- Covers and seals the place where a servo motor's power lead enters its housing. Datum: centre of the housing's pad, x rearward along the shaft, z off the pad.
- Pad: 24 along x, 27.4 across. M2 threads at x ±9, y ±10.7, open to the motor's inside, so their screws have O-rings under the heads.
- Gasket on the pad: 1.5 thick, to be squeezed to 1.2.
- Lead: 6.5 mm jacket, arrives from the front at z 7.2. A cradle lies under it at x -4.5, the bottom of its hollow at z 4.76. It must hold a 100 N pull.
- Rubber grommet on the lead at the front edge: an arch 9.8 wide at its top at z 12.5, sides leaning out 8°, to be squeezed by 0.3.
- Beneath: an earth lug of radius 3 at (0.3, 6.4), its core looping up to z 12.2; three live cores going down at x 7.5.
- Height limit: z 18.5.
- IP54, about 105 °C.
- 30,000 a year.

Live cores call for a flame-retardant plastic, and the heat for glass filling: PA6-GF30 V0, moulded.

One tightening does three jobs. Four feet, 1.2 high, pass through the gasket and land on the pad, so the screws set its squeeze and cannot crush it. A jaw hangs from the roof over the cradle. At that height it leaves 4.9 mm for the 6.5 jacket, a quarter flatter, which grips the lead. The arch in the front wall is 9.2 wide at the top and comes down over the grommet. Its 8° sides wedge the rubber tight.

The nose is 17 wide, which leaves the screw heads 0.2 clear beside it. An ear on each side widens the middle to 24 and makes room for the earth lug. The roof ends at z 15, above the earth core's loop, and slopes down behind, where the cores drop. Walls are 1.8, and 2.4 at the front, with 0.7° of draft.

The model, in FreeCAD:

```python
"""Exit block. Its z = 0 is the underside that presses on the gasket, 1.2 above the pad; the feet reach down to the pad."""

from math import cos, radians, sin, tan

import FreeCAD as App
import Part
from FreeCAD import Vector

FRAME = 60
INSIDE_R = 0.5
MOULD_DRAFT = 1
FINE_DRAFT = 0.7
PORT_WALL = 2.4
JAW_BITE = 0.25
JAW_R = 4.5
JAW_OPEN = 1
JAW_T = 2
POWER_GRIP_X = -4.5
EXIT_NOSE = 9.5
EXIT_W = 17
EXIT_EAR_L = 11
EXIT_EAR_W = 24
EXIT_TOP_X = 46.5
EXIT_BASE_L, EXIT_BASE_W, EXIT_BASE_T, EXIT_BASE_R, EXIT_SLOPE_X, EXIT_SLOPE = 24, 27.4, 1.8, 3, 6, 53
EXIT_SCREW_AT = (9, 10.7)
EXIT_CLEAR = 2.3
EXIT_WALL, EXIT_FOOT_D, EXIT_PORT_H, ARCH_W, ARCH_H, ARCH_R, ARCH_LEAN = 1.8, 4, 6, 9.2, 11, 3.5, 8
PAD_H = 1.5
GASKET_T = 1.5
GASKET_SQUEEZE = 0.3
PAD_X = FRAME / 2 + PAD_H
EXIT_X = PAD_X + GASKET_T - GASKET_SQUEEZE
EXIT_H = EXIT_TOP_X - EXIT_X
POWER_D = 6.5


def lean(depth, angle):
    """How far a drafted wall moves over that depth."""
    return depth * tan(radians(angle))


def figure(corners):
    """A closed outline through corners (point, radius)."""
    spots = []
    for i, (point, radius) in enumerate(corners):
        if not radius:
            spots.append((point, None, point))
            continue
        back = (corners[i - 1][0] - point).normalize()
        ahead = (corners[(i + 1) % len(corners)][0] - point).normalize()
        half = back.getAngle(ahead) / 2
        reach = radius / tan(half)
        middle = (back + ahead).normalize() * (radius / sin(half) - radius)
        spots.append((point + back * reach, point + middle, point + ahead * reach))
    edges = []
    for i, (start, middle, end) in enumerate(spots):
        if middle is not None:
            edges.append(Part.Arc(start, middle, end).toShape())
        edges.append(Part.LineSegment(end, spots[(i + 1) % len(spots)][0]).toShape())
    return Part.Wire(edges)


def rounded_rectangle(length, width, radius, z=0):
    """A centred rectangle with round corners at height z."""
    x, y = length / 2, width / 2
    return figure([(Vector(sx * x, sy * y, z), radius) for sx, sy in ((1, 1), (-1, 1), (-1, -1), (1, -1))])


def upper_edges(body):
    """The edges round the roof of the block or of its room."""
    return [e for e in body.Edges if e.CenterOfMass.z > EXIT_H / 2 and e.BoundBox.ZMin > 1]


def cord_jaw(cable, height, width, thick=JAW_T, angle=MOULD_DRAFT):
    """One jaw of a cord grip, which rises by height to a lead that runs along the x axis."""
    grow = lean(height - JAW_OPEN, angle)
    top = rounded_rectangle(thick, width, INSIDE_R, -JAW_OPEN)
    root = rounded_rectangle(thick + 2 * grow, width + 2 * grow, INSIDE_R + grow, -height)
    jaw = Part.makeLoft([root, top], True, True)
    lead = Part.makeCylinder(JAW_R, 4 * thick, Vector(-2 * thick, 0, JAW_R - cable * (1 - JAW_BITE) / 2), Vector(1, 0, 0))
    return jaw.cut(lead)


EXIT_SCREWS = [(sx * EXIT_SCREW_AT[0], sy * EXIT_SCREW_AT[1]) for sx, sy in ((1, 1), (-1, 1), (-1, -1), (1, -1))]


def exit_base():
    """Footprint of the exit block, its gasket and its pad."""
    return Part.Face(rounded_rectangle(EXIT_BASE_L, EXIT_BASE_W, EXIT_BASE_R))


def exit_tower(wall=0):
    """The exit block above its base, or the room in it: a nose along the motor, an ear to each side, and a roof that falls to the rear."""
    front, rear, nose, ear, tip = EXIT_NOSE - (wall and PORT_WALL), EXIT_BASE_L / 2 - wall, EXIT_W / 2 - wall, EXIT_EAR_L / 2 - wall, EXIT_EAR_W / 2 - wall
    corner, scallop, edge = (0.6, 2, 0.6) if wall else (1.5, 1.5, 1)

    def outline(z):
        d = lean(z, FINE_DRAFT)
        side = [
            (rear - d, nose - d, corner - d),
            (ear - d, nose - d, scallop + d),
            (ear - d, tip - d, edge - d),
            (-ear + d, tip - d, edge - d),
            (-ear + d, nose - d, scallop + d),
            (-front + d, nose - d, corner - d),
        ]
        return figure([(Vector(x, y, z), r) for x, y, r in side + [(x, -y, r) for x, y, r in reversed(side)]])

    tower = Part.makeLoft([outline(0), outline(EXIT_H - wall)], True, True)
    normal = Vector(sin(radians(EXIT_SLOPE)), 0, cos(radians(EXIT_SLOPE)))
    above_slope = Part.makeCylinder(40, 40, Vector(EXIT_SLOPE_X, 0, EXIT_H) - normal * wall, normal)
    return tower.cut(above_slope).Solids[0]


def exit_room():
    """The room in the exit block, less the cord grip's jaw."""
    room = exit_tower(EXIT_WALL)
    room = room.makeFillet(0.4, upper_edges(room))
    jaw = cord_jaw(POWER_D, EXIT_H - EXIT_PORT_H, EXIT_W)
    place = App.Placement(Vector(POWER_GRIP_X, 0, EXIT_PORT_H), App.Rotation(Vector(1, 0, 0), 180))
    return room.cut(jaw.transformed(place.toMatrix()))


def exit_arch():
    """The arch in the block's front wall, which comes down over the gasket's grommet and wedges it."""
    half, top, x = ARCH_W / 2, ARCH_H, -EXIT_BASE_L / 2
    foot = half + lean(top, ARCH_LEAN)
    outline = figure([(Vector(x, foot, 0), 0), (Vector(x, half, top), ARCH_R), (Vector(x, -half, top), ARCH_R), (Vector(x, -foot, 0), 0)])
    return Part.Face(outline).extrude(Vector(EXIT_BASE_L / 2 - EXIT_NOSE + PORT_WALL + 0.2, 0, 0))


block = exit_tower()
block = block.makeFillet(0.5, upper_edges(block))
block = block.fuse(exit_base().extrude(Vector(0, 0, EXIT_BASE_T))).removeSplitter()
block = block.cut(exit_room())
block = block.cut(exit_arch())

# feet that land on the housing and set the squeeze of gasket and cord grip
feet = [Part.makeCylinder(EXIT_FOOT_D / 2, EXIT_X - PAD_X, Vector(x, y, PAD_X - EXIT_X)) for x, y in EXIT_SCREWS]
block = block.multiFuse(feet).removeSplitter()
for x, y in EXIT_SCREWS:
    block = block.cut(Part.makeCylinder(EXIT_CLEAR / 2, 2 * EXIT_H, Vector(x, y, -EXIT_H)))

result = block.removeSplitter()
Part.show(result)
```
